Two small front wheels carry the nose of a crawler's head. Each runs between two arms; this is the outer one.

- Datum: the wheel's axle; distances are towards the tail and up.
- The axle's bearing is 28 mm outside and 8 wide. A round cap, 52 across, covers it, with four M4 screws on a 38 circle, turned 6°.
- The head's arm block offers M6 threads at 207 and 242 back, 101 up.
- The head's plate carries that block; its top is 90 up, and under this arm it starts 199 back.
- A tie bar to the inner arm ends in an M6 thread 4 mm ahead, 59 up.
- Load: 700 N upwards at the axle, when one wheel alone stands on a weld seam.
- A rubber skirt fills the space more than 65 mm back and less than 80 up.
- Spray and grit; 80 a year.

The skirt forbids a straight arm from axle to block, so the plate rises first and then runs back above the rubber, with its lower edge 90 mm over the axle. I laser-cut the blank from 6061-T6 and mill it all round.

It is 10 mm thick. That holds the 8 mm bearing and leaves 2 mm for the cap's spigot. The seat is bored to 28.03, a gap for retaining compound. The boss has 26 mm radius, the size of the cap, and leaves 3 mm between the seat and the M4 threads.

The rear run is 27 mm deep. At the first dowel into the block, 700 N x 175 mm = 123 N m bends it to about 111 MPa at its lower edge, as the dowel's hole lies 2.5 mm below the middle. That is 46% of 240 MPa, the least that the alloy yields at. Large radii join the upright leg to boss and arm, so the load finds no sharp corner.

The two screws alone can't hold the arm on the block. Over the 35 mm between them, 700 N x 207 mm = 145 N m asks more than 4 kN of friction at a screw, and an M6 gives about 1 kN, so the arm would slip in its 6.6 mm holes and the axle would give by about 2 mm. So two dowels carry the load, 175 and 225 back and 101 up, and the screws only clamp. The front one takes 700 N x 225 / 50 = 3.2 kN, and presses on the arm's 10 mm with about 53 MPa. They are hardened stainless, 6 x 20, and half of each stands in the block. I ask the block's designer for their two holes, 12 mm deep. These are reamed together with the arm's, so arm and block stay a pair, and a spare arm is reamed to new dowel holes or comes with its block.

The model, in CadQuery:

```python
"""Outer fork."""

import math
import cadquery as cq

CLEAR = {3: 3.4, 4: 4.5, 5: 5.5, 6: 6.6, 8: 9, 10: 11}
LEAD = 0.5  # lead-in chamfer
EDGE = 0.6  # chamfer round milled plates
BOND = 0.03  # gap for retaining compound
PLATE_Z = 130
PLATE_T = 10
TOP_Z = PLATE_Z + PLATE_T
OMNI_Y = -289
OMNI_D = 100
OMNI_Z = OMNI_D / 2
FORK_T = 10
FORK_H = 27
FORK_END = -36
FORK_BOSS_R = 26
FORK_BEND_R = 62
FORK_THROAT_R = 36
FORK_BLEND_R = 40
FORK_LEG = (-15, 11)
FORK_SPACER_AT = (-4, 59)
OUTER_SCREWS = (-82, -47)
OUTER_DOWELS, DOWEL_D = (-114, -64), 6  # they carry the wheel's load into the arm block
ARM_BLOCK_H = 22
OMNI_BEARING = (12, 28, 8)
OMNI_SEAT_D = OMNI_BEARING[1] + BOND
AXLE_CAP_PCD = 38
AXLE_CAP_PHASE = 6


def belt(*wheels):
    """The outline of a belt round circles (x, y, r), anticlockwise; r < 0 is a hollow, 0 a corner."""
    spans = []
    for (x0, y0, r0), (x1, y1, r1) in zip(wheels, wheels[1:] + wheels[:1]):
        way = math.atan2(y1 - y0, x1 - x0) + math.asin((r0 - r1) / math.hypot(x1 - x0, y1 - y0))
        nx, ny = math.sin(way), -math.cos(way)
        spans.append(((x0 + r0 * nx, y0 + r0 * ny), (x1 + r1 * nx, y1 + r1 * ny), r1))
    outline = cq.Workplane("XY").moveTo(*spans[0][0])
    for (_, end, r), following in zip(spans, spans[1:] + spans[:1]):
        outline = outline.lineTo(*end)
        if r:
            outline = outline.tangentArcPoint(following[0], relative=False)
    return outline.close()


low, end, (front, back) = TOP_Z - OMNI_Z, FORK_END - OMNI_Y, FORK_LEG
top = low + FORK_H

plate = (
    belt(
        (0, 0, FORK_BOSS_R),
        (back + FORK_BLEND_R, 44, -FORK_BLEND_R),
        (back + FORK_THROAT_R, low - FORK_THROAT_R, -FORK_THROAT_R),
        (end - 3, low + 3, 3),
        (end - 10, top - 10, 10),
        (front + FORK_BEND_R, top - FORK_BEND_R, FORK_BEND_R),
        (front - FORK_BLEND_R, 39, -FORK_BLEND_R),
    )
    .extrude(FORK_T / 2, both=True)
    .faces("<Z or >Z")
    .edges()
    .chamfer(EDGE)
)

plate = (
    plate.faces(">Z")
    .workplane(origin=(0, 0, 0))
    .hole(OMNI_SEAT_D)
    .edges("%CIRCLE")
    .filter(lambda e: abs(e.radius() - OMNI_SEAT_D / 2) < 0.001)
    .chamfer(LEAD)
)

result = (
    plate.faces(">Z")
    .workplane(origin=(0, 0, 0))
    .polarArray(AXLE_CAP_PCD / 2, AXLE_CAP_PHASE, 360, 4)
    .hole(4)  # M4
    .pushPoints([FORK_SPACER_AT] + [(y - OMNI_Y, low + ARM_BLOCK_H / 2) for y in OUTER_SCREWS])
    .hole(CLEAR[6])
    .pushPoints([(y - OMNI_Y, low + ARM_BLOCK_H / 2) for y in OUTER_DOWELS])
    .hole(DOWEL_D)  # reamed H7 together with the arm block
)
```
